- Holds 22 L of clean water in the rear of a floor-cleaning robot.
- Datum: shelf top z = 0, centre line x = 0, rear wall of the next tank y = 0.
- Shelf holes: 44 mm, at x = ±150, y = 43 and 183. Pump and drain hoses connect through the two at x = −150.
- Sides: frames at x = ±217; a level switch at x = 211, y = 136, z = 21 senses through the wall.
- Rear shell, inside: y = 286 in the middle; its corners pass through x = ±198, y = 228.
- Two switch bodies, 22 mm across, reach forward to y = 235 at x = 0, z = 123 and 185, with cables round them.
- Top plate: underside at z = 242, with a 77 mm filling hole at x = −140, y = 56. Screw heads hang 3 mm below it at (±165, 158) and (±70, 238), and hinge screws' heads 2.2 mm at (±37, 98) and (±53, 98). Its rear lip hangs down to z = 215 over x = ±85, with its inner face at y = 267.5 and two nuts that reach forward to y = 265.5 at x = ±66, z = 223.
- 2,000 a year.

A closed, irregular hollow of this size suits rotational moulding. I use HDPE with a 3.5 mm wall, as the tank holds only its water.

It fills the room: 422 mm wide and 259 deep. The rear corners have a radius of 105 mm. With 60 mm they would reach x = 193, y = 244 and hit the shell. A groove about 70 mm wide in the back clears the switches and their cables. Inside, a mean area of 950 cm² times 23.1 cm gives 21.9 L, and the neck brings it to 22.

Four feet, 6 mm deep, drop into the shelf's holes and locate the tank. The two at x = −150 are sumps with 16 mm outlets, so the tank's floor drains; a little water stays in the feet.

The filler neck, with a 58 mm bore, rises 17 mm through the top plate. Four dimples 4 mm deep leave about 5 mm under the 3 mm screw heads instead of 1. The hinge screws' heads keep 1.8 mm over the flat top, which gives way if it touches them. The walls lean 0.6° from a parting near the top.

The model, in CadQuery:

```python
"""Fresh tank. Its axes are the robot's: the shelf's top lies at z = 259, the next tank's rear wall at y = 32, and +x is the left."""

import cadquery as cq
import math

DRAFT = 0.6
SLOT_Z = (219, 256)
SHEET = 3
SHELF_Z = SLOT_Z[1]
TANK_Z = SHELF_Z + SHEET
TANK_WALL = 3.5
TANK_TOP = 497
TANK_PARTING = 480
FRESH_BOX = (211, 35, 294)
FILLER_AT, FILLER_D, FILLER_BORE, FILLER_H = (-140, 88), 74, 58, 17
SUMPS, SUMP_D, SUMP_DEPTH, OUTLET_D = [(-150, 75), (-150, 215)], 40, 6, 16  # for the pump and for the drain
TANK_FEET = [*SUMPS, *((-x, y) for x, y in SUMPS)]  # the sumps and their blind twins locate the tank in the shelf
TOP_SCREWS = [(165, 190), (70, 270)]


def both(points):
    """Each point and its mirror image on the right side."""
    return [(s * x, y) for x, y in points for s in (1, -1)]


def rod(at, way, diameter, length, draft):
    """A round rod from a point along a way; it widens as it goes."""
    end_radius = diameter / 2 + length * math.tan(math.radians(draft))
    return cq.Solid.makeCone(diameter / 2, end_radius, length, cq.Vector(*at), cq.Vector(*way))


def mirrored_outline(half):
    """A symmetric outline at the parting from the corners (x, y, radius) of its +x half."""
    points = [(x, y, TANK_PARTING) for x, y, _ in half]
    points += [(-x, y, z) for x, y, z in reversed(points)]
    face = cq.Face.makeFromWires(cq.Wire.makePolygon(points, close=True))
    for x, y, radius in half:
        corners = [v for v in face.Vertices() if abs(abs(v.X) - x) < 1e-4 and abs(v.Y - y) < 1e-4]
        face = face.fillet2D(radius, corners)
    return face.outerWire()


def tank_body(half, wall):
    """A tank from the left half of its outline (x, y, radius), drafted down and up from its parting."""
    plan = mirrored_outline(half)
    if wall:
        plan = plan.offset2D(-wall)[0]
    parting = cq.Workplane("XY", origin=(0, 0, TANK_PARTING))
    lower = parting.newObject([plan]).toPending().extrude(TANK_Z + wall - TANK_PARTING, taper=DRAFT)
    upper = parting.newObject([plan]).toPending().extrude(TANK_TOP - wall - TANK_PARTING, taper=DRAFT)
    return lower.union(upper).faces("<Z or >Z").edges().fillet(10 - wall)


def fresh_body(wall):
    half, front, rear = FRESH_BOX
    body = tank_body([(half, front, 20), (half, rear, 105), (38, rear, 16), (34, rear - 44, 14)], wall)
    body = body.union(
        cq.Workplane(obj=rod((*FILLER_AT, TANK_TOP + FILLER_H - wall), (0, 0, -1), FILLER_D - 1 - 2 * wall, FILLER_H + 6, 1.5))
    )
    for at in TANK_FEET:
        sump = rod((*at, TANK_Z - SUMP_DEPTH + wall), (0, 0, 1), SUMP_D - 2 - 2 * wall, SUMP_DEPTH + 1, 10)
        body = body.union(cq.Workplane(obj=sump))
    for at in both(TOP_SCREWS):  # under the 3 mm screw heads below the top plate
        dimple = rod((*at, TANK_TOP - 4 - wall), (0, 0, 1), 16 + wall, 5, 45)
        body = body.cut(cq.Workplane(obj=dimple))
    roots = [cq.Vector(*FILLER_AT, TANK_TOP - wall), *(cq.Vector(*at, TANK_Z + wall) for at in TANK_FEET)]
    return (
        body.edges("%CIRCLE")
        .filter(lambda e: any((e.Center() - root).Length < 0.01 for root in roots))
        .fillet(1.5 + wall)
    )


def make_fresh_tank():
    """22 litres; the groove in its back clears the stop button and the main switch."""
    bore = (
        cq.Workplane("XY", origin=(0, 0, TANK_TOP + FILLER_H - 8))
        .center(*FILLER_AT)
        .circle(FILLER_BORE / 2)
        .extrude(9)
    )
    outlets = (
        cq.Workplane("XY", origin=(0, 0, TANK_Z - SUMP_DEPTH - 1))
        .pushPoints(SUMPS)
        .circle(OUTLET_D / 2)
        .extrude(8)
    )
    return fresh_body(0).cut(fresh_body(TANK_WALL)).cut(bore).cut(outlets)


result = make_fresh_tank()
```
